Design the single front wheel of a small pool-cleaning robot. It turns freely on a fixed 4 mm stainless pin whose axis lies 25 mm above the pool floor, between two fork arms with 15.8 mm between their inner faces. The fork also steers, so the wheel runs in slight curves and is dragged a little sideways at each change of direction. On dry ground it carries 10 N; under water it turns at about 100 rpm with far less load, half an hour at a time, in chlorinated water with sand and no grease. 30,000 are needed a year.

The axle height fixes the diameter at 50 mm. Acetal slides on stainless steel with only water between them, so the wheel needs no bush. The load is tiny: 10 N/(4 × 14 mm) = 0.18 MPa in the bore.

The bore is 4.3 mm, loose enough for sand to wash through. The hub is 15 mm long and leaves 0.4 mm to each fork arm. The rim is narrower, 14 mm, so only the hub can rub.

The tread is rounded across its width, which lets the wheel slip sideways when the fork swings over. A solid wheel would sink and warp in the mould. This one has a web 1.8 mm thick on its middle plane, an inner ring, twelve short ribs behind the tread and eight spokes on each side. Both sides are alike, so the mould parts on the middle plane and needs no slides.

CAD program (CadQuery, mm):

```python
"""Front wheel, drawn about z: z runs along the axle, and the origin is the wheel's centre, 25 mm above the pool floor."""

import cadquery as cq

DRAFT = 1
WHEEL_D = 50
WHEEL_W = 14
AXLE_D = 4
AXLE_PLAY = 0.3


def spokes(x0, x1, width, high, start, count):
    """A ring of ribs standing on z = 0 from radius x0 to x1, narrowing as they go up."""
    return (
        cq.Workplane("XY")
        .polarArray((x0 + x1) / 2, start, 360, count)
        .rect(x1 - x0, width)
        .extrude(high, taper=DRAFT)
    )


r, half = WHEEL_D / 2, WHEEL_W / 2
bore = (AXLE_D + AXLE_PLAY) / 2

side = (
    cq.Workplane("XZ")
    .moveTo(r, 0)
    .spline(
        [(r - 0.5, half * 0.55), (r - 1.6, half - 0.7), (r - 2.8, half)],
        tangents=[cq.Vector(-0.03, 1).normalized() * 0.9, cq.Vector(-1, 0.1).normalized() * 0.6],
        scale=False,
        includeCurrent=True,
    )
    .lineTo(r - 3, 0.9)
    .lineTo(r - 6.3, 0.9)
    .lineTo(r - 6.45, half)
    .lineTo(r - 7.75, half)
    .lineTo(r - 7.9, 0.9)
    .lineTo(4.5, 0.9)
    .lineTo(4.35, half + 0.5)
    .lineTo(bore + 0.3, half + 0.5)
    .lineTo(bore, half)
    .lineTo(bore, 0)
    .close()
    .revolve(360, (0, 0), (0, 1))
    .union(spokes(r - 7, r - 2.3, 1.4, half - 0.6, 15, 12))
    .union(spokes(4, r - 7.3, 1.5, half - 1, 0, 8))
)

result = side.mirror("XY", union=True)
```
